The links of a small robot arm lie in layers on ground steel pins of 4.99 mm, and turn on flanged ball bearings. This part fills the 5 mm between the facing bearings of two neighbouring links. It may touch only their inner rings, which are 7.6 mm across the edge, because the outer rings turn against each other. During assembly it must also keep a loose pin from dropping out of its first link, yet go on and off by hand without marking the pin. Loads along the pin are a few newtons. The arm is balanced, so weight counts. Thirty-six a year are needed, for an indoor laboratory.

Besides setting a distance, this ring has to grip the pin gently. A metal ring would need a much closer bore to do that and could score the ground surface. Acetal gives way a little, slides well and is light.

It is turned from rod and reamed to 4.94 mm, which is 0.05 mm under the pin, then slit along its length with a 0.5 mm saw and deburred. Pushed on, it holds the pin in its link until the next link is fitted. Unslit, it would stretch by about 1 % and grip too hard to go on and off by hand: it would press on the pin with about 9.8 N/mm² over 74 mm², and at a friction of 0.2 it would take about 145 N to slide. A wider bore alone won't do, since it would have to be held within 0.01 mm, too close for reamed acetal. The slit ring bends open rather than stretching, presses on the pin with about 11 N in all, and slides at about 2 N. A bore 0.02 mm wider or closer shifts that only to between 1 and 3 N, which fingers manage easily and which still holds a pin that weighs less than 0.1 N.

The length is 5 mm, the gap between the bearings. The outside is 7.5 mm, or about 7.55 mm once the pin has opened the ring, just inside the inner rings' 7.6 mm edge, so the outer rings stay free. The wall is about 1.3 mm, and the edges are broken by 0.15 mm so that it starts easily on the pin.

CAD program (build123d, mm):

```python
"""Link spacer."""

import math
from build123d import *

FLANGE_T = 1
BREAK = 0.3  # lead-in chamfer
SLIP = 0.01
PRESS_SMALL = 0.05
LINK_T = 12
LAYER_PITCH = 19
PIN_D = 5
SPACER_D = 7.5
SPACER_BORE = PIN_D - SLIP - PRESS_SMALL  # pushed on, a spacer keeps the pin in its link
SLIT_W = 0.5  # sawn along the spacer, so that it bends open and goes on and off by hand


def stepped(start, *steps):
    """Corners (r, z) of a row of (diameter, end) steps that begins at z = start."""
    corners = []
    for d, end in steps:
        corners += [(d / 2, start), (d / 2, end)]
        start = end
    return corners


def broken(outside, inside=(), edge=BREAK):
    """A turned piece's half section, up the outside and down the inside, with its square outer edges chamfered."""
    corners = [*outside, *(reversed(inside) if inside else [(0, outside[-1][1]), (0, outside[0][1])])]
    points = []
    for a, b, c in zip(corners[-1:] + corners, corners, corners[1:] + corners[:1]):
        before, after = math.dist(a, b), math.dist(b, c)
        turn = ((b[0] - a[0]) * (c[1] - b[1]) - (b[1] - a[1]) * (c[0] - b[0])) / before / after
        if b[0] > 0 and turn > 0.99 and min(before, after) > 2 * edge:
            points += [tuple(q + (p - q) * edge / run for p, q in zip(other, b)) for other, run in ((a, before), (c, after))]
        else:
            points.append(b)
    return points


def half_section(points, plane=Plane.XZ):
    with BuildSketch(plane) as sketch:
        with BuildLine():
            Polyline(*points, close=True)
        make_face()
    return sketch.sketch


def sleeve_section(d, bore, length, edge=BREAK):
    return broken(stepped(0, (d, length)), stepped(0, (bore, length)), edge)


def make_sleeve(d, bore, length, edge=BREAK):
    with BuildPart() as sleeve:
        revolve(half_section(sleeve_section(d, bore, length, edge)), Axis.Z)
    return sleeve.part


def stack(layers, thickness=LINK_T, pitch=LAYER_PITCH):
    """The length over the bearings of a pivot."""
    return (layers - 1) * pitch + thickness + 2 * FLANGE_T


LINK_SPACER = (SPACER_D, SPACER_BORE, LAYER_PITCH - stack(1), 0.15)

def make_link_spacer():
    with BuildPart() as spacer:
        add(make_sleeve(*LINK_SPACER))
        Box(SPACER_D, SLIT_W, LINK_SPACER[2], align=(Align.MIN, Align.CENTER, Align.MIN), mode=Mode.SUBTRACT)
    return spacer.part


result = make_link_spacer()
```
